Two angular contact bearings, 28 mm across, hold a wafer lift's ball screw in a bore of its top plate, and something must keep their outer rings down: the upper ring lies 0.5 mm below the plate's face, or 1.0 mm if both bearings are at the low end of their width. The plate has four M3 threads at ±13, ±13 mm from the screw's axis; a 22 mm locknut, tightened beforehand, turns with the screw from 2 to 9 mm above the face, a coupling starts at 10 mm, and walls stand 25 mm from the axis. When the carriage is driven into its lower stops the screw pushes up with an estimated 2.6 kN. Clean air, 15 to 40 °C, 200 a year.

The retainer must press on the bearings and never on the plate. A spigot 1.3 mm long reaches down to the outer ring, so the flange stays 0.8 mm above the plate, and still 0.3 mm with both bearings narrow. If the flange touched first, the rings would be loose.

The spigot is 27.6 mm across, which enters the 28 mm bore freely. The 24 mm hole passes over the locknut with 1 mm all round, so the retainer goes on last, and only the outer ring is clamped.

It is a 35 mm square, 5 mm thick, milled from stainless 303, which needs no coating in clean air. Spigot, hole and outline are cut in one set-up. Its top lies 5.8 mm above the plate, so the 3 mm screw heads end 1.2 mm below the coupling's level.

Four M3 screws share the crash: 2600 N / 4 = 650 N each, or 129 MPa on 5.03 mm².

CAD program (FreeCAD, mm):

```python
"""Bearing retainer. z = 0 is the flange's underside, 0.8 mm above the top plate's face."""

import FreeCAD as App
import Part
from FreeCAD import Vector


def both(*points):
    """Each point and its mirror image in x."""
    return [(side * x, *rest) for x, *rest in points for side in (-1, 1)]


CLEARANCE = {3: 3.4, 4: 4.5, 5: 5.5}
FIXED = (12, 28, 8)
FIXED_SUNK, RETAINER_GAP = 0.5, 0.8  # the retainer's spigot clamps the outer rings even if each is 0.25 under its width
RETAINER_SPIGOT = FIXED[1] - 0.4
RETAINER_W = 35
RETAINER_T = 5
RETAINER_BORE = 24
RETAINER_SCREWS = both((13, -13), (13, 13))

plate = Part.makeBox(RETAINER_W, RETAINER_W, RETAINER_T, Vector(-RETAINER_W / 2, -RETAINER_W / 2, 0))
plate = plate.makeFillet(4, [e for e in plate.Edges if e.BoundBox.ZLength > RETAINER_T / 2])

spigot_length = FIXED_SUNK + RETAINER_GAP
base = Vector(0, 0, -spigot_length)
spigot = Part.makeCylinder(RETAINER_SPIGOT / 2, spigot_length, base)
part = plate.fuse(spigot).removeSplitter()

bore = Part.makeCylinder(RETAINER_BORE / 2, spigot_length + RETAINER_T, base)
screws = [Part.makeCylinder(CLEARANCE[3] / 2, RETAINER_T, Vector(x, y, 0)) for x, y in RETAINER_SCREWS]
part = part.cut([bore, *screws]).removeSplitter()

result = part
Part.show(result)
```
